- The plate that a servo turns to open and shut a robot claw; it also drives the opposite jaw.
- Datum: pivot axis, with x 20.5° outward of the claw's long axis when shut and y toward the jaw's back.
- Horn: 20 mm disc, M3 threads on a 14 mm circle, centre screw with a 5.5 mm head.
- The opposite jaw turns equally and oppositely, 28 mm away. Travel is 75°.
- When shut, the tips meet midway between the pivots, about 85 mm ahead. A tube of 30 mm should fit between the shut jaws.
- M3 screws tie on a cross member at (30.5, 4.5) and (41.0, -2.3), and an inner gripping plate at (51.5, -9.1) and (61.9, -15.9).
- Servo stall: 1.08 N m, which may all pass to the opposite jaw.
- One per claw, 2,000 a year.

Gear, lever and gripping edge all lie in one plane, so a single laser-cut plate can be all three. I choose 1.5 mm 6061-T6 for the sake of the teeth.

Equal jaws on 28 mm centres need a pitch radius of 14 mm. Module 2 gives that with 14 teeth to the full circle, and only seven are cut, since the jaw swings 75°. With the whole stall torque on one tooth the force is 1.08 / 0.014 = 77 N. The flanks run straight down to a root 2.8 mm thick, and a load at the tooth's tip acts about 3.8 mm above it. The root then sees roughly 6 × 77 × 3.8 / (1.5 × 2.8²) = 149 MPa, just over half of yield. Each tooth is cut 0.15 mm thin, which gives the pair 0.3 mm of backlash.

The hub repeats the horn's hole pattern, with a 7.6 mm bore for the centre screw's head.

The jaw bends inward to its tip, and the edge behind is hollow, so the shut jaws leave about 30 mm for a tube. Fourteen serrations, drawn 1.6 mm deep and 1.3 mm deep once their corners are rounded, run along that edge. An 11 mm window and a small eye are cut near the hub.

The part in CadQuery (millimetres):

```python
"""Driven jaw."""

import math
import cadquery as cq

M3_CLEAR = 3.2
HORN_CIRCLE = 14
PATTERN_BORE = 7.6
PATTERN_R = HORN_CIRCLE / 2
JAW_SHEET = 1.5
MODULE, TEETH, PRESSURE_ANGLE, BACKLASH = 2, 14, 20, 0.3
TOOTH_TIP_R, HUB_R = 15.7, 11.5
FIRST_TOOTH, SECTOR_TEETH = 113, 7
JAW_SCREW, JAW_SCREW_PITCH, JAW_SLANT, JAW_EDGE = (30.5, 4.5), 12.5, -33, 4.8
JAW_NECK = (25, 10.5)
JAW_BACK = (0, 41.5)  # ends of the straight back, along the screw line
JAW_TIP = [(77.5, -37.5), (77.5, -41.5), (75, -43)]
GRIP_LINE = [(73.5, -41), (60, -21), (45, -13.5), (27, -13)]
SERRATIONS, SERRATION_DEPTH = 14, 1.6
JAW_THROAT = [(18, -11.5), (9, -10.5)]
JAW_WINDOW, JAW_WINDOW_D = (19, 2), 11
JAW_EYE, JAW_EYE_D, JAW_EYE_BOSS = (22.5, -11), 3.5, 8.5
JAW_CORNER = 0.6
HORN_CLOCK = 28  # the horn's holes from the jaw's x


def on_screw_line(along, off=0):
    slant = math.radians(JAW_SLANT)
    return (
        JAW_SCREW[0] + along * math.cos(slant) - off * math.sin(slant),
        JAW_SCREW[1] + along * math.sin(slant) + off * math.cos(slant),
    )


JAW_SCREWS = [on_screw_line(k * JAW_SCREW_PITCH) for k in range(4)]


def serrated_tip():
    """Corners from the end of the jaw's back, round its tip and along its serrated edge."""
    edge = (
        cq.Workplane("XY")
        .moveTo(*GRIP_LINE[0])
        .lineTo(*GRIP_LINE[1])
        .threePointArc(*GRIP_LINE[2:])
        .wire()
        .val()
    )
    points = [on_screw_line(JAW_BACK[1], JAW_EDGE), *JAW_TIP]
    for k in range(2 * SERRATIONS + 1):
        share = k / (2 * SERRATIONS)
        point, along = edge.positionAt(share), edge.tangentAt(share)
        depth = SERRATION_DEPTH * (k % 2)
        points.append((point.x - along.y * depth, point.y + along.x * depth))
    return points


def jaw_blank():
    """A full jaw with a plain hub and the boss of its eye."""
    corners = [(0, HUB_R), JAW_NECK, on_screw_line(JAW_BACK[0], JAW_EDGE), *serrated_tip(), *JAW_THROAT, (0, -HUB_R)]
    return (
        cq.Workplane("XY")
        .polyline(corners)
        .close()
        .extrude(JAW_SHEET)
        .edges("|Z")
        .filter(lambda e: e.Center().x > GRIP_LINE[-1][0] + 1)
        .fillet(JAW_CORNER)
        .union(cq.Workplane("XY").circle(HUB_R).extrude(JAW_SHEET))
        .union(cq.Workplane("XY").pushPoints([JAW_EYE]).circle(JAW_EYE_BOSS / 2).extrude(JAW_SHEET))
    )


def gear_tooth():
    """An involute tooth for the hub, on the x axis."""
    pitch_r, alpha = MODULE * TEETH / 2, math.radians(PRESSURE_ANGLE)
    base_r = pitch_r * math.cos(alpha)

    def flank(r, side):
        roll = math.acos(min(base_r / r, 1))
        angle = (math.pi * MODULE - BACKLASH) / (4 * pitch_r) + math.tan(alpha) - alpha - math.tan(roll) + roll
        return r * math.cos(angle), side * r * math.sin(angle)

    return (
        cq.Workplane("XY")
        .moveTo(*flank(HUB_R - 1, -1))
        .lineTo(*flank(base_r, -1))
        .threePointArc(flank(pitch_r, -1), flank(TOOTH_TIP_R, -1))
        .lineTo(*flank(TOOTH_TIP_R, 1))
        .threePointArc(flank(pitch_r, 1), flank(base_r, 1))
        .lineTo(*flank(HUB_R - 1, 1))
        .close()
        .extrude(JAW_SHEET)
    )


jaw = jaw_blank()
tooth = gear_tooth()
for k in range(SECTOR_TEETH):
    jaw = jaw.union(tooth.rotate((0, 0, 0), (0, 0, 1), FIRST_TOOTH + k * 360 / TEETH))

# eye, window and screw holes
jaw = (
    jaw.pushPoints([JAW_EYE])
    .circle(JAW_EYE_D / 2)
    .cutBlind(JAW_SHEET)
    .pushPoints([JAW_WINDOW])
    .circle(JAW_WINDOW_D / 2)
    .cutBlind(JAW_SHEET)
    .pushPoints(JAW_SCREWS)
    .circle(M3_CLEAR / 2)
    .cutBlind(JAW_SHEET)
)

# a centre hole amid four holes for the screws of a horn
jaw = (
    jaw.pushPoints([(0, 0)])
    .circle(PATTERN_BORE / 2)
    .cutBlind(JAW_SHEET)
    .polarArray(PATTERN_R, HORN_CLOCK, 360, 4)
    .circle(M3_CLEAR / 2)
    .cutBlind(JAW_SHEET)
)

result = jaw
```
